A drone's compass stands on a mast bolted to one of its arms. The bolt alone lets the mast turn, so a separate piece must fix its heading.

Datum: the mast's axis where it meets the arm's top face.
- The arm is 19 mm square and runs level past the mast on both sides.
- The mast's foot is 14 mm across, with two flats 10 mm apart that face along the arm. They reach from the arm's top to 8 mm above it, where the full 14 mm returns as a shoulder.
- The foot must sit directly on the arm; this piece carries none of the bolt's clamping force.
- Heading at assembly: within 3° of the arm.
- The drone's lid begins 21 mm from the axis, along the arm.
- Fitted from above. Sun and rain. 100 a year.

The piece only has to resist twisting, and its shape is an awkward mix of channel and keyhole. At 100 a year, sintered PA12 makes it without tools.

It straddles the arm with a 19.6 mm channel and 3.2 mm cheeks that reach down the full 19 mm. Length along the arm is 32 mm: with 0.6 mm of play that allows ±1.1°, and it ends 5 mm short of the lid.

A through hole lets the mast's foot stand on the arm itself. Its flat sides are 9.9 mm apart and continue up two ears, 9 mm wide, to a height of 7.6 mm. A slot of 10.2 mm would slide on freely and allow ±1.3°, a total of ±2.4° at nominal size, but 0.1 mm more width would use up the rest of the 3° asked. Sintering can stray by 0.3 mm, and the total would then pass 4°. So the slot is 0.1 mm narrower than the foot, and any that comes out tight is filed until the foot slides in. With slot and channel both 0.3 mm too wide, that still gives 1.3° + 1.6° = ±2.9°. The hole's round ends are 14.6 mm across and clear the foot even if sintered 0.3 mm too small, so only the flats need the file. The foot's shoulders stand over the ears and keep the saddle on the arm, so it needs no screw of its own. The shoulders are 8 mm up, and ears of that height, sintered 0.3 mm too tall, would lift the foot off the arm and take the bolt's force. At 7.6 mm they leave at least 0.1 mm under the shoulders.

The model, in FreeCAD:

```python
"""Mast saddle. Straddles the arm, and holds the mast's foot by its flats between two ears; z = 0 is the arm's top."""

import FreeCAD as App
import Part
from FreeCAD import Vector

PRINT_PLAY = 0.6
TUBE = 19
SADDLE = (32, 26)
SADDLE_T = 4
SADDLE_EAR = (6, 9, 3.6)  # ends 0.4 under the foot's shoulders, which must not bear on it
MAST_FOOT_D = 14
MAST_FLATS, MAST_FLATS_H, MAST_FLATS_PLAY = 10, 8, -0.1  # key the compass's heading to the saddle; a tight slot is filed to fit


def centred_box(x, y, z, base):
    """A box centred on the z axis, with its underside at z = base."""
    return Part.makeBox(x, y, z, Vector(-x / 2, -y / 2, base))


def mast_key(play=0):
    """The hole for the mast's foot: play counts between the flats, and the round ends always stand clear."""
    foot = Part.makeCylinder((MAST_FOOT_D + PRINT_PLAY) / 2, MAST_FLATS_H)
    return foot.common(centred_box(MAST_FLATS + play, 2 * MAST_FOOT_D, MAST_FLATS_H, 0))


key = mast_key(MAST_FLATS_PLAY)

saddle = centred_box(*SADDLE, TUBE + SADDLE_T, -TUBE)
saddle = saddle.makeFillet(2, [e for e in saddle.Edges if e.BoundBox.ZLength > TUBE])
saddle = saddle.makeChamfer(1.2, [e for e in saddle.Edges if e.CenterOfMass.z > SADDLE_T - 0.01])

ears = centred_box(MAST_FLATS + 2 * SADDLE_EAR[0], *SADDLE_EAR[1:], SADDLE_T)
ears_top = SADDLE_T + SADDLE_EAR[2]
ears = ears.makeFillet(3, [e for e in ears.Edges
                           if e.CenterOfMass.z > ears_top - 0.01 and e.BoundBox.XLength < 0.01])

saddle = saddle.fuse(ears).removeSplitter()
saddle = saddle.cut(centred_box(SADDLE[0], TUBE + PRINT_PLAY, TUBE, -TUBE))
saddle = saddle.cut(key)

result = saddle.removeSplitter()
Part.show(result)
```
